Fixed in the cabinet, this rail guides a second one, 588 mm long, which rolls out 300 mm from flush with its front on two rows of 3.5 mm balls, 13.05 mm above and below mid-height and 7.55 mm from the fixed rail's back. Measured from the front, a soft bumper must be held and backed behind 588 mm, and M4 fixings join the back to one bracket at 42 and 96 mm and to another with 22 mm slots every 29.4 mm, the foremost at 147 mm or up to 185 mm farther back. The second rail passes 1.4 mm above the inside of this one's web, so the fixings at 42 and 96 mm are flush studs pressed into 4 mm holes, and the others are screws with heads 0.9 mm high. Both brackets are 33 mm high inside; at the front each row's ball strip, 9 by 1.7 mm, must be stopped against 250 N, the balls bring a moment of 77 N m, the room is dry, and 20,000 are needed a year for both sides.

Two ball rows need long, even raceways, so the rail is rolled from S355 strip, 1.2 mm thick, pierced flat beforehand and zinc plated. The section is 32 mm high, to lie inside the brackets. Its raceways have a radius of 1.8 mm and hold each ball 30 degrees to either side.

The rail is 600 mm long, which leaves 12 mm behind the second rail for the bumper. There a tab 24 mm wide and 8 mm high is bent up from the web to carry and back it.

At the front, a lug 1.8 mm wide is folded into each row. It stops the ball strip and leaves about 2 mm of the row open, so no ball can pass.

Holes for the adjustable bracket stand at 147 mm and at whole and half slot pitches behind it, so that some pair meets the slots at any setting. The rail is symmetric about mid-height and serves both sides.

CAD program (FreeCAD, mm):

```python
"""Outer rail. The tab at its tail carries the bumper and backs its block. The lugs at its front stop the ball strips, and no ball can pass them.

x runs forward from the tail, and z inward from the back. The places of the holes are first given from the front bracket's face, 4 mm ahead of the rail's front, and run back from there."""

from math import copysign, cos, radians, sin
import FreeCAD as App
import Part
from FreeCAD import Vector

SPAN = 700  # over both brackets, from the front one's face to the rear one's
M4 = 4
M4_CLEAR = 4.5
HEAD_H = 0.9
STRIP, CORNER_R = 1.2, 1
MIDDLE_T, MIDDLE_R = 1.5, 1.2  # right out, the middle rail alone bears the load and a push from the side
CORNER, MIDDLE_CORNER = STRIP + CORNER_R, MIDDLE_T + MIDDLE_R
OUTER_H = 32
OUTER_LIP = 2.5
BALL_D = 3.5  # picked within 0.03 to suit each run of rails; one size here
RACE_R, WRAP = 1.8, 30  # a raceway holds its ball WRAP degrees to each side
SEAT = RACE_R - BALL_D / 2  # from a ball's centre to its raceway's, so that it touches both rails
MIDDLE_BACK = STRIP + HEAD_H + 0.5  # passes over the screw heads
TO_CORNER = CORNER + RACE_R
TO_MIDDLE = MIDDLE_CORNER + RACE_R
SIN, COS = sin(radians(WRAP)), cos(radians(WRAP))
OUTER_ROW_Y, OUTER_ROW_Z = OUTER_H / 2 - STRIP - BALL_D / 2, MIDDLE_BACK + MIDDLE_CORNER + TO_MIDDLE * SIN
OUTER_SECTION = (STRIP, OUTER_ROW_Y - SEAT + TO_CORNER * COS - CORNER_R - CORNER,
                 [(90, CORNER_R, OUTER_ROW_Z - TO_CORNER * SIN - CORNER), (-WRAP, CORNER_R, 0), (2 * WRAP, RACE_R, 0), (-WRAP, CORNER_R, OUTER_LIP)])
OUTER_L = 600
OUTER_Y = 4
OUTER_TAIL = OUTER_Y + OUTER_L
OUTER_TAB = (24, 8)
LUG_H, LUG_ROOT = 9, 2.1  # a flange's end, folded into its ball row from LUG_ROOT beside the row's middle
OUTER_LUG_W = 1.8
FRONT_L = 120
REAR_L = 569
SLOT_PITCH = 29.4
SLOT_END = 20
REAR_SLOT_Y = SPAN - REAR_L + SLOT_END
FRONT_STUDS, SCREWS = [46, FRONT_L - SLOT_END], [REAR_SLOT_Y, REAR_SLOT_Y + 14 * SLOT_PITCH]
GROUP = [(0, M4_CLEAR, M4_CLEAR), (10, M4_CLEAR, 7.5), (25, 9.5, M4_CLEAR)]  # fixing holes, from the round one back
OUTER_GROUPS = [472, SCREWS[1]]
SPARE_HOLES = [REAR_SLOT_Y + n * SLOT_PITCH for n in (5.5, 6, 13.5)]  # for deeper cabinets, behind the drawn-out middle rail
OUTER_HOLES = ([(OUTER_TAIL - y - x, along, across) for y in OUTER_GROUPS for x, along, across in GROUP]
               + [(OUTER_TAIL - y, M4, M4) for y in FRONT_STUDS] + [(OUTER_TAIL - y, M4_CLEAR, M4_CLEAR) for y in [SCREWS[0], *SPARE_HOLES]])


def ahead(station, distance):
    """The station (y, z, heading) straight on from another."""
    y, z, heading = station
    return y + distance * cos(heading), z + distance * sin(heading), heading


def turned(station, angle, radius):
    """The station at the end of an arc, to the left for a positive angle."""
    y, z, heading = station
    r, end = copysign(radius, angle), heading + radians(angle)
    return y + r * (sin(end) - sin(heading)), z + r * (cos(heading) - cos(end)), end


def beside(station, distance):
    """The point to the left of a station."""
    y, z, heading = station
    return y - distance * sin(heading), z + distance * cos(heading)


def half_section(thickness, back, bends, start):
    """Half a channel of one thickness, drawn at x = start."""
    # the strip's middle line, as legs of (begin, middle of an arc, end)
    begin = (0, thickness / 2, 0)
    end = ahead(begin, back)
    legs = [(begin, None, end)]
    for angle, radius, flat in bends:
        begin, r = end, radius + thickness / 2
        end = turned(begin, angle, r)
        legs.append((begin, turned(begin, angle / 2, r), end))
        if flat:
            begin, end = end, ahead(end, flat)
            legs.append((begin, None, end))

    def point(station, side):
        return Vector(start, *beside(station, side))

    def leg(begin, middle, to, side):
        if middle:
            return Part.Arc(point(begin, side), point(middle, side), point(to, side)).toShape()
        return Part.LineSegment(point(begin, side), point(to, side)).toShape()

    # out along the outer face, back along the inner one
    first, side = legs[0][0], thickness / 2
    edges = [leg(a, middle, b, -side) for a, middle, b in legs]
    edges.append(Part.LineSegment(point(end, -side), point(end, side)).toShape())
    edges += [leg(b, middle, a, side) for a, middle, b in reversed(legs)]
    edges.append(Part.LineSegment(point(first, side), point(first, -side)).toShape())
    return Part.Face(Part.Wire(edges))


def channel(section, start, end):
    """A symmetric section along x from start to end, with its back on z = 0."""
    half = half_section(*section, start).extrude(Vector(end - start, 0, 0))
    return half.fuse(half.mirror(Vector(0, 0, 0), Vector(0, 1, 0))).removeSplitter()


def slot(length, width, depth):
    """A round-ended slot along x, centred on the origin, up from z = 0."""
    r, x = width / 2, (length - width) / 2
    outline = Part.Wire([
        Part.LineSegment(Vector(-x, -r, 0), Vector(x, -r, 0)).toShape(),
        Part.Arc(Vector(x, -r, 0), Vector(x + r, 0, 0), Vector(x, r, 0)).toShape(),
        Part.LineSegment(Vector(x, r, 0), Vector(-x, r, 0)).toShape(),
        Part.Arc(Vector(-x, r, 0), Vector(-x - r, 0, 0), Vector(-x, -r, 0)).toShape(),
    ])
    return Part.Face(outline).extrude(Vector(0, 0, depth))


def rail(section, start, end, holes):
    """A rail as it is rolled, with its back on z = 0."""
    part = channel(section, start, end)
    for x, along, across in holes:
        if along == across:
            hole = Part.makeCylinder(along / 2, section[0])
        else:
            hole = slot(max(along, across), min(along, across), section[0])
            if across > along:
                hole = hole.rotated(Vector(0, 0, 0), Vector(0, 0, 1), 90)
        part = part.cut(hole.translated(Vector(x, 0, 0)))
    return part


def tab(thickness, radius, width, height):
    """The end of a web, bent up with its outer face on x = 0."""
    corner = thickness + radius

    def at(x, z):
        return Vector(x, -width / 2, z)

    def bend_middle(r):
        return at(corner - r * cos(radians(45)), corner - r * sin(radians(45)))

    outline = Part.Wire([
        Part.LineSegment(at(2 * corner, 0), at(corner, 0)).toShape(),
        Part.Arc(at(corner, 0), bend_middle(corner), at(0, corner)).toShape(),
        Part.LineSegment(at(0, corner), at(0, height)).toShape(),
        Part.LineSegment(at(0, height), at(thickness, height)).toShape(),
        Part.LineSegment(at(thickness, height), at(thickness, corner)).toShape(),
        Part.Arc(at(thickness, corner), bend_middle(radius), at(corner, thickness)).toShape(),
        Part.LineSegment(at(corner, thickness), at(2 * corner, thickness)).toShape(),
        Part.LineSegment(at(2 * corner, thickness), at(2 * corner, 0)).toShape(),
    ])
    return Part.Face(outline).extrude(Vector(0, width, 0))


lug_y = OUTER_ROW_Y + LUG_ROOT
lugs = [
    Part.makeBox(STRIP, OUTER_LUG_W, LUG_H, Vector(OUTER_L - STRIP, y, OUTER_ROW_Z - LUG_H / 2))
    for y in (-lug_y, lug_y - OUTER_LUG_W)
]

outer = (
    rail(OUTER_SECTION, CORNER, OUTER_L, OUTER_HOLES)
    .multiFuse([tab(STRIP, CORNER_R, *OUTER_TAB), *lugs])
    .removeSplitter()
)

result = outer
Part.show(result)
```
